The radio receiver of an outdoor robot sits in a small box on top of its motor controllers. You design the floor of that box.

Measured from the floor's centre, y along the box:

- Below: a flat controller top, 108 wide. Tape 36 wide binds the box down on it, so nothing may stick out underneath.
- Circuit board: 72 × 100 × 1.6, held by 2.9 × 9.5 tapping screws at (±31, ±45). Leave at least 5 free below it for soldered pins.
- Cover: outline 96 × 124, with M3 threads at (±42, ±56) that are reached from below.
- A foam strip 5 wide seals the cover's rim on this part and needs a flat seat. At each of the cover's screws it widens to a pad 12 square, which surrounds a foot of the cover, 7 in diameter, that stands on this part.
- Rain must not get in through any screw hole inside the seal.
- 150 a year, with vibration from the tracks.

At 150 a year a mould wouldn't pay, and posts on a plate would be slow to mill. Nylon powder printing in PA12 gives both in one piece, and it is tough enough for tapping screws.

The plate is 3 thick and 96 wide, like the cover. It is 162 long, so it reaches 19 past the cover at each end, with four holes of 4.5 there.

Four posts, 7 in diameter and 7 high, carry the board clear of its pins. Their 2.3 holes are 9 deep for the 7.9 of screw that enters them, and they stop 1 above the underside. That closed end keeps water out.

The cover's screws come up through 3.4 holes, countersunk to 7, so their heads lie flush and the plate sits flat on the controller. Round the posts the top stays plain, as a seat for the foam. These four holes go right through, so it is the foam round each of the cover's feet that shuts them off from the board.

The model, in FreeCAD:

```python
"""Receiver base."""

import FreeCAD as App
import Part
from FreeCAD import Vector

RECEIVER_BASE, RECEIVER_EARS = (96, 162, 3), (26, 72)
RECEIVER_POSTS = (42, 56)
MIXER_HOLES = (31, 45)
MIXER_POST_H = 7


def disc(d, z0, z1, x, y):
    return Part.makeCylinder(d / 2, z1 - z0, Vector(x, y, z0))


def corners(a, b):
    return [(i * a, j * b) for i in (-1, 1) for j in (-1, 1)]


width, length, thick = RECEIVER_BASE
base = Part.makeBox(width, length, thick, Vector(-width / 2, -length / 2, 0))
upright = [e for e in base.Edges if abs(e.CenterOfMass.z - thick / 2) < 1e-6]
base = base.makeFillet(5, upright)

posts = [disc(7, thick, thick + MIXER_POST_H, x, y) for x, y in corners(*MIXER_HOLES)]
base = base.multiFuse(posts).removeSplitter()

holes = [disc(4.5, 0, thick, x, y) for x, y in corners(*RECEIVER_EARS)]
holes += [disc(2.3, 1, thick + MIXER_POST_H, x, y) for x, y in corners(*MIXER_HOLES)]
for x, y in corners(*RECEIVER_POSTS):
    holes.append(disc(3.4, 0, thick, x, y))
    # 90 degree countersink, open at the underside
    holes.append(Part.makeCone(7 / 2, 3.4 / 2, (7 - 3.4) / 2, Vector(x, y, 0)))
for hole in holes:
    base = base.cut(hole)

result = base.removeSplitter()
Part.show(result)
```
